This closes the bottom of a glue machine's 1,550 x 1,180 mm cabinet against spills, and steadies a 16 mm hose mast at (1024, 715) against 60 N sideways; x runs right and y back from the front left corner. It lies on 40 mm base tubes with inner edges at x 41.5 and 1508.5, y 41.5 and 1138.5. Posts 40 mm square rise from these tubes' centre lines at the corners, at x 775 front and rear, and on the right at y 373 and 766. Door catches of 48 x 16 mm sit 31 mm inside the faces, at x 645 and 905 front and rear, and on the right at y 636 and 896. Nut flanges, 10 mm across and 1 mm high, stand up at x 1180 and 1200 (y 451, 517), 1221 and 1241 (y 937, 1003), 893 (y 900, 1060) and 502.5 (y 805, 995). An M4 earth stud stands at (955, 400).

Spills must stay in, so the floor is one 1.5 mm DC01 sheet without a joint, laser-cut, and powder-coated after it is welded in. It measures 1,483 x 1,113 mm and laps the base tubes by 8 mm all round, which gives the welds an edge to hold. Flat, it wouldn't keep a spill in: what reaches its edge would run over the tubes and out under the doors. So a rim 20 mm high stands on it all round, 5 mm inside the posts; that leaves 3 mm to the doors' heels, which swing in 2 mm past the posts. That holds some 31 litres, against 27 in the larger glue tank.

The rim is four strips of the same sheet, stitched on along their outside before the floor goes in and welded shut at the corners. After coating, polyurethane sealant closes the inside of their foot. The valve plate, which stands on the floor at x 775 and reaches the rear post, has to let the rim through: its designer is asked for a notch 8 mm wide and 21 mm high at its rear foot corner. The pumps' drip trays must be lifted out over the rim. So must the electrical box, which comes in by the near side door: it needs 11.5 mm of lift, and has 13.5 mm above it.

The posts and catches stand in that lap. The sheet is notched round them with 1 mm to spare at each side of a post and 2 mm at each end of a catch, so it drops in after the posts are up. This leaves a 1 mm gap inside each post, beyond the tube's edge, but it lies outside the rim, where no spill reaches it.

Holes of 11 mm clear the nut flanges. The sheet is thicker than the 1 mm flanges, so whatever is bolted down bears on the sheet and not on the nuts. The 0.5 mm left open round each flange leads to the seam between sheet and tube, which is only stitched, so it is filled flush with the same sealant before anything is bolted down.

The mast passes a 17 mm hole. Its 60 N on 16 x 1.5 mm of edge is only 2.5 MPa. The 0.5 mm left open round the mast has no tube under it and would let a spill through, so a bead of the same sealant, which stays elastic, closes it once the mast is in. The earth stud is pressed into a 4 mm hole. The stud and a 12 mm circle of sheet round it are masked before powder-coating, or the earth lug would bear on paint and the frame might not be earthed. What stays bare round the lug is painted once its nut is tight.

The part in FreeCAD (millimetres):

```python
"""Floor."""

import FreeCAD as App
import Part
from FreeCAD import Vector


def pair(half, middle=0):
    return (middle - half, middle + half)


RIVET_NUT_FLANGE = 10
W, D = 1550, 1180
BASE_Z = 110
SHEET = 1.5
TUBE = 40
EDGE, MID = SHEET + TUBE, SHEET + TUBE / 2  # inner face and middle of a tube behind a skin
SILL_Z = BASE_Z + TUBE
GANTRY_W = 1005
BAY_X = GANTRY_W / 2
BEARER_X = (112, BAY_X, 893)
FLOOR_LAP = 8  # the floor lies on the frame all round
RIM_IN, RIM_H = 5, 20  # the rim keeps spills in; it stands so far inside the posts, clear of the doors' heels
CORNERS = [(0, 0, 1, 1), (W, 0, -1, 1), (W, D, -1, -1), (0, D, 1, -1)]
CATCH_IN = 31
SIDE_DOOR_Y = 393
FRONT_OPENING, SIDE_OPENING = (W - TUBE) / 2 - EDGE, (D - EDGE - SIDE_DOOR_Y - TUBE) / 2
SIDE_MULLION_Y = (SIDE_DOOR_Y - TUBE / 2, SIDE_DOOR_Y + SIDE_OPENING + TUBE / 2)
LEGS = [Vector(x + sx * MID, y + sy * MID, SILL_Z) for x, y, sx, sy in CORNERS]
MULLIONS = [Vector(W / 2, y, SILL_Z) for y in (MID, D - MID)]
SIDE_LEGS = [Vector(W - MID, y, SILL_Z) for y in SIDE_MULLION_Y]

# the catches of the front and rear doors, and of the side doors
WIDE_CATCHES = [
    Vector(x, y, SILL_Z)
    for x in (EDGE + FRONT_OPENING - 110, W - EDGE - FRONT_OPENING + 110)
    for y in (CATCH_IN, D - CATCH_IN)
]
SIDE_CATCHES = [
    Vector(W - CATCH_IN, y, SILL_Z)
    for y in (SIDE_DOOR_Y + SIDE_OPENING - 110, D - EDGE - SIDE_OPENING + 110)
]

TANKS = ((1274, 484), (1315, 970))
SOLVENT = Vector(BEARER_X[2], 980, SILL_Z)
VACUUM = Vector(BAY_X, 900, SILL_Z)
PUMP_HALF = 39
PUMP_PORT = 45
MAST = Vector(1024, 715, SILL_Z)
MAST_D = 16
PUMP_SCREWS = [
    Vector(x - PUMP_HALF - PUMP_PORT + dx, y + dy, SILL_Z)
    for x, y in TANKS for dx in pair(10) for dy in pair(33)
]
SOLVENT_SCREWS = [SOLVENT + Vector(0, dy, 0) for dy in pair(80)]
VACUUM_SCREWS = [VACUUM + Vector(0, dy, 0) for dy in pair(95)]
FRAME_EARTH = Vector(955, 400, SILL_Z)
FRAME_EARTH_D = 4


def block(x, y, z):
    """A box over the given x, y and z spans."""
    return Part.makeBox(x[1] - x[0], y[1] - y[0], z[1] - z[0], Vector(x[0], y[0], z[0]))


def notch(length, width, point):
    """A cutter through the sheet, centred on the point."""
    return block(pair(length / 2, point.x), pair(width / 2, point.y), pair(2 * SHEET, point.z))


def holes(d, points):
    """Cutters for holes through the sheet."""
    return [Part.makeCylinder(d / 2, SHEET, p) for p in points]


FLOOR_NUTS = PUMP_SCREWS + SOLVENT_SCREWS + VACUUM_SCREWS

floor = block(
    (EDGE - FLOOR_LAP, W - EDGE + FLOOR_LAP),
    (EDGE - FLOOR_LAP, D - EDGE + FLOOR_LAP),
    (SILL_Z, SILL_Z + SHEET),
)

# the rim: strips, stitched on and sealed along their foot
outer, inner = (
    block((edge, W - edge), (edge, D - edge), (SILL_Z + SHEET, SILL_Z + SHEET + RIM_H))
    for edge in (EDGE + RIM_IN, EDGE + RIM_IN + SHEET)
)
floor = floor.fuse(outer.cut(inner)).removeSplitter()

cutters = [notch(TUBE + 2, TUBE + 2, p) for p in LEGS + MULLIONS + SIDE_LEGS]
cutters += [notch(52, 18, p) for p in WIDE_CATCHES]
cutters += [notch(18, 52, p) for p in SIDE_CATCHES]
cutters += holes(RIVET_NUT_FLANGE + 1, FLOOR_NUTS)  # filled flush with sealant round the nuts
cutters += holes(MAST_D + 1, [MAST])  # sealed once the mast is in
cutters += holes(FRAME_EARTH_D, [FRAME_EARTH])  # the earth stud and a 12 mm circle round it are masked before coating

result = floor.cut(cutters).removeSplitter()
Part.show(result)
```
